- This plate carries a small robot arm's base servo and its controller board. One a year.
- Datum: the servo's upright output axis; x points forward.
- Servo: case 40.4 × 20 mm, from x = −10.1 to 30.3, let in from above. Its ears rest on the plate, with M3 bolts on a 49.5 × 10 mm pattern about x = 10.1. A lead grommet, 4.2 mm wide, stands 1.2 mm out of the rear end.
- Supports: two blocks 22 mm wide, x = −62 to 54, outer faces at y = ±58. Each takes a 3 mm countersunk screw at x = 29, y = ±47.
- Controller board, on spacers: M3 clearance at (−37, ±47) and (−56, ±23).
- Load: the stretched arm tilts the servo with 0.7 N m, forwards or to either side. Dry room.

Everything here is holes in a flat plate, so I rout it from 4 mm plywood, 116 × 116 mm, to cover both blocks to their outer edges.

The window is 41 × 20.6 mm, 0.3 mm clear of the case all round, with 1.6 mm corners for the cutter. A notch 2 mm deep and 4.8 mm wide at its rear end lets the lead's grommet pass when the servo is lowered in.

The worst tilt is sideways, where the bolts are only 10 mm apart. The ears, 19 mm wide, pry on their edge, so the far pair of bolts pulls with 0.7 N m / 14.5 mm, about 50 N. The plate spans 72 mm between the blocks, and half of that moment goes to each side. Even if only 50 mm of its length shares the load, that is 350 / 133 = 2.6 MPa. The front screws are countersunk flush.

The model, in OpenSCAD:

```openscad
// Deck.

$fn = 96;

PLY = 4;
EDGE_R = 1;  // eased corners
M3_HOLE = 3.2;
SERVO_L = 40.4;
SERVO_NOSE = 10.1;  // from the axis to the nearer end
SERVO_MID = SERVO_NOSE - SERVO_L / 2;
EAR_PITCH = [49.5, 10];
WINDOW = [41, 20.6];  // fits the standard servo case
WINDOW_R = 1.6;
LEAD_NOTCH = [2, 4.8];  // lets the lead's grommet through
STAND = 116;
STAND_X = -4;
BLOCK_W = 22;
BLOCK_Y = (STAND - BLOCK_W) / 2;
DECK_SCREW_D = 3;
BOARD_X = -60.5;
BOARD_HOLES = [[23.5, -BLOCK_Y], [23.5, BLOCK_Y], [4.5, -23], [4.5, 23]];  // two over the blocks, two between them
eps = 0.01;

function grid(pitch, x = 0) =
    [for (i = [-1, 1], j = [-1, 1]) [x + i * pitch[0] / 2, j * pitch[1] / 2]];

EAR_HOLES = grid(EAR_PITCH, SERVO_MID);
DECK_SCREWS = [for (i = [0, 1]) [2 * STAND_X - BOARD_X - BOARD_HOLES[i][0], BOARD_HOLES[i][1]]];

module rounded_rectangle(size, r) {
    offset(r = r)
        square([size[0] - 2 * r, size[1] - 2 * r], center = true);
}

module servo_window() {
    translate([SERVO_MID, 0])
        rounded_rectangle(WINDOW, WINDOW_R);
    translate([SERVO_MID + WINDOW[0] / 2, 0])
        rounded_rectangle([2 * LEAD_NOTCH[0], LEAD_NOTCH[1]], WINDOW_R);
    for (p = EAR_HOLES)
        translate(p)
            circle(d = M3_HOLE);
}

module countersunk_hole(r, sink_r) {
    rotate_extrude()
        polygon([
            [0, -eps],
            [r, -eps],
            [r, PLY - (sink_r - r)],
            [sink_r + eps, PLY + eps],
            [0, PLY + eps]
        ]);
}

module deck() {
    difference() {
        linear_extrude(PLY)
            difference() {
                translate([STAND_X, 0])
                    rounded_rectangle([STAND, STAND], EDGE_R);
                rotate(180)
                    servo_window();
                for (p = BOARD_HOLES)
                    translate([BOARD_X + p[0], p[1]])
                        circle(d = M3_HOLE);
            }
        for (p = DECK_SCREWS)
            translate(p)
                countersunk_hole(M3_HOLE / 2, DECK_SCREW_D);
    }
}

deck();
```
